Between a steering servo's horn and its bellcrank runs a short link with a bought nylon ball end at each end. This part joins the two ball ends so that their ball centres are 45 mm apart. Each ball end has a face 20 mm from its ball's centre, with an M3 hole 10.5 mm deep. The screws that hold the two balls are parallel. At stall the servo can push or pull 44 N in mid-travel and about 100 N at full lock. Length needs no adjustment, as the servo's centre is trimmed electronically, but it must repeat from car to car and be fitted without gripping the threads. Twelve a year.

As the length is fixed, hard shoulders can set it. The two ball-end faces leave 45 − 2 × 20 = 5 mm, so the middle is a collar 5 mm long and 4 mm in diameter, and each ball end is screwed up tight against it. One of them is then backed off, by half a turn at most, until the two eyes lie in one plane for their parallel screws. At a pitch of 0.5 mm that makes the link up to 0.25 mm longer, which the servo's trim takes out, and the nylon's grip on the thread holds the ball end there.

An M3 end reaches 9 mm into each ball end and stops 1.5 mm short of the hole's bottom. Next to the collar the thread is relieved to 2.3 mm over 1.3 mm, so that the nylon face seats on the shoulder and not on the thread's run-out. That neck is the weakest section, and 100 N on 4.15 mm² is only 24 MPa.

A 1.5 mm cross hole through the collar takes a pin for tightening, which the short collar allows more easily than spanner flats. The rod is turned from bright stainless bar, 23 mm long overall.

The part in CadQuery (millimetres):

```python
"""Servo rod."""

import cadquery as cq

ROD_END_L = 20
ROD_THREAD_L = 9
LINK_D = 4
CRANK_Y = 21
SERVO_Y = -24

TOMMY_D, LINK_RELIEF = 1.5, 1.3


def link_profile(length, spare):
    """Half the rod's outline and its mirror image, for ball centres that far apart; spare is the thread left bare at each ball end, none on this rod."""
    half, tip = length / 2 - ROD_END_L - spare, length / 2 - ROD_END_L + ROD_THREAD_L
    upper = [(LINK_D, half), (2.3, half), (2.3, half + LINK_RELIEF), (3, half + LINK_RELIEF), (3, tip - 0.4), (2.2, tip)]
    return [*[(d, -z) for d, z in reversed(upper)], *upper]


def link_rod(length, spare):
    profile = link_profile(length, spare)
    points = [(0, profile[0][1]), *[(d / 2, z) for d, z in profile], (0, profile[-1][1])]
    link = cq.Workplane("XZ").polyline(points).close().revolve(360, (0, 0, 0), (0, 1, 0))
    bore = cq.Workplane("YZ").circle(TOMMY_D / 2).extrude(LINK_D, both=True)
    return link.cut(bore)


SERVO_LINK_L = CRANK_Y - SERVO_Y

result = link_rod(SERVO_LINK_L, 0)
```
